The lifting arm of a small laboratory robot hangs on a lead screw, and the screw's motor stands on a shelf on the robot's column. Zero is the screw's axis at the motor's mounting face.

1. Motor: NEMA 17, face down, with a 22 mm pilot 2 mm high and four M3 threads 4.5 mm deep on a 31 mm square. Its 8 mm screw runs down.
2. The column's face lies 22 mm behind the axis. Two M4 countersunk screws come through it at x ±9, 4 mm below zero.
3. The arm's carriage rises to 11 mm below zero. Leave at least 2.5 mm for a rubber stop, 10 mm across, 11 mm ahead of the axis.
4. The motor pushes or pulls with 90 N at stall.
5. It sits inside a cover. We need 400 a year.

The shelf is an 8 mm plate of 6061, about 43 mm square to suit the motor, milled from flat bar. In a bent bracket the column's screws, only 4 mm below the motor's face, would meet the bend.

Eight millimetres is set from both sides. It leaves 3 mm for the rubber stop, and it lets the edge take M4 threads with 2 mm of metal above and below. At stall, 90 N acts 22 mm from the column. The shelf heels on its edge, 4 mm from the screws, so they share 90 x 22/4 = 495 N, about 250 N each, well below an M4 screw's preload.

The motor's pilot sits in a 22.1 mm recess, which centres the screw, and a 10 mm hole lets the screw through. The motor's screws are sunk 3.5 mm into the underside, so their heads stay clear of the carriage.

The model, in CadQuery:

```python
"""Motor shelf, drawn where it stands in the robot: the brief's zero lies at x -33, y 3, z 333. y runs back to the column, and z up."""

import cadquery as cq

NEMA17 = (42.3, 31, 3, 4.5, 4.5)
PILOT_D = 22
LEAD_D = 8
COLUMN_Y = 25
COLUMN_T = 8
SCREW_X = -33
SCREW_Y = 3
SHELF_W = 21.5
SHELF_Y = -18
SHELF_Z = 325
SHELF_TOP = 333

CLEARANCE, COUNTERBORE = {3: 3.4}, {3: 6.2}

shelf = (
    cq.Workplane("XY", origin=(SCREW_X - SHELF_W, SHELF_Y, SHELF_Z))
    .box(2 * SHELF_W, COLUMN_Y - SHELF_Y, SHELF_TOP - SHELF_Z, centered=False)
    .edges("|Z and <Y")
    .fillet(6)
)

# NEMA 17 pilot
shelf = (
    shelf.faces(">Z")
    .workplane(origin=(SCREW_X, SCREW_Y, SHELF_TOP))
    .cboreHole(LEAD_D + 2, PILOT_D + 0.1, 3)
)

shelf = (
    shelf.faces("<Z")
    .workplane(origin=(SCREW_X, SCREW_Y, SHELF_Z))
    .rarray(NEMA17[1], NEMA17[1], 2, 2)
    .cboreHole(CLEARANCE[3], COUNTERBORE[3], 3.5)
)

shelf = (
    shelf.faces(">Y")
    .workplane(origin=(SCREW_X, COLUMN_Y, (SHELF_Z + SHELF_TOP) / 2))
    .pushPoints([(-9, 0), (9, 0)])
    .hole(4, 16 - COLUMN_T + 2.5)
)

result = shelf
```
